On a walker, each handle tube slides in a fixed upright and is locked by a hand knob. The collar sits on the upright's top and takes the knob.

Requirements, from the point where the knob's axis crosses the tubes' axis at right angles:
- Upright: 30 mm outside; its end is 14 mm above the knob's axis. It has a 12.5 mm hole for the knob, and opposite, 5 mm higher, a 2.3 mm pilot hole for a 2.9 mm screw.
- Handle tube: 22 mm outside, sliding through.
- Knob: an M12 × 1.5 barrel that clamps the handle tube. When tight, its hexagon starts 34 mm from the tubes' axis.
- Load: 500 N down the handle, passed on by a pin in the barrel.
- The frame's front tube joins the upright from 57 mm below the knob's axis.
- Outdoor use, handled daily. 4,000 a year.

The 500 N comes in at the barrel and should leave by the upright's end, not by the small screw. So the collar is a cap: a 30.2 mm bore over the upright, and a 4 mm lid that rests on its end. A 23 mm hole in the lid clears the handle tube by 0.5 mm a side. The 2.9 mm screw, through a 3.2 mm hole, only keeps the cap from turning or lifting.

A boss reaches 31 mm from the tubes' axis, 3 mm short of the barrel's hexagon, so the barrel can tighten fully. It gives 15.9 mm of M12 × 1.5 thread, over ten turns. A 3 mm fillet blends it into the 4.65 mm wall.

Die-cast A380 forms cap and boss in one piece, with one slide for the boss's core. The thread is then drilled and tapped in a jig. The body is 40 mm high and ends 22 mm below the knob's axis, clear of the front tube.

The model, in CadQuery:

```python
"""Collar. Its origin is on the knob's axis."""

import cadquery as cq

UPRIGHT_D = 30
UPRIGHT_TOP = 241
GUIDE_BORE = 22.4
COLLAR_D, COLLAR_H, COLLAR_LID, COLLAR_BOSS_D, COLLAR_BOSS_L, COLLAR_BLEND = 39.5, 40, 4, 19, 31, 3
KNOB_AT, COLLAR_SCREW_AT = 227, 232


def profile(points):
    """Half a section, (r, z), revolved about z."""
    return cq.Workplane("XZ").polyline(points).close().revolve(360, (0, 0, 0), (0, 1, 0))


under, outer, bore = UPRIGHT_TOP - KNOB_AT, COLLAR_D / 2, UPRIGHT_D / 2 + 0.1
top, bottom = under + COLLAR_LID, under + COLLAR_LID - COLLAR_H

# Outside, with its rims rounded
piece = profile([(0, bottom), (outer - 0.3, bottom), (outer, 0), (outer - 0.3, top), (0, top)])
piece = piece.faces("<Z").edges().fillet(1)
piece = piece.faces(">Z").edges().fillet(2)

# Tapered boss, blended into the collar
boss = cq.Solid.makeCone(
    (COLLAR_BOSS_D + 1) / 2,
    (COLLAR_BOSS_D - 2) / 2,
    COLLAR_BOSS_L - bore,
    cq.Vector(-bore, 0, 0),
    cq.Vector(-1, 0, 0),
)
piece = piece.union(cq.Workplane(obj=boss))
piece = piece.edges(
    cq.selectors.BoxSelector(
        (-outer - 0.5, -COLLAR_BOSS_D / 2 - 1, -COLLAR_BOSS_D / 2 - 1),
        (-bore - 0.5, COLLAR_BOSS_D / 2 + 1, COLLAR_BOSS_D / 2 + 1),
        boundingbox=True,
    )
).fillet(COLLAR_BLEND)

# Bore for the upright, and the guide's bore through the lid
piece = piece.cut(
    profile([
        (0, bottom),
        (bore + 0.9, bottom),
        (bore + 0.35, bottom + 0.8),
        (bore, under),
        (GUIDE_BORE / 2 + 0.3, under),
        (GUIDE_BORE / 2 + 0.5, top),
        (0, top),
    ])
)

# Holes for the knob and the screw
knob_hole = cq.Workplane("YZ", origin=(-COLLAR_BOSS_L, 0, 0)).circle(12 / 2).extrude(COLLAR_BOSS_L - 12)
screw_hole = cq.Workplane("YZ", origin=(outer, 0, COLLAR_SCREW_AT - KNOB_AT)).circle(3.2 / 2).extrude(-6)

result = piece.cut(knob_hole).cut(screw_hole)
```
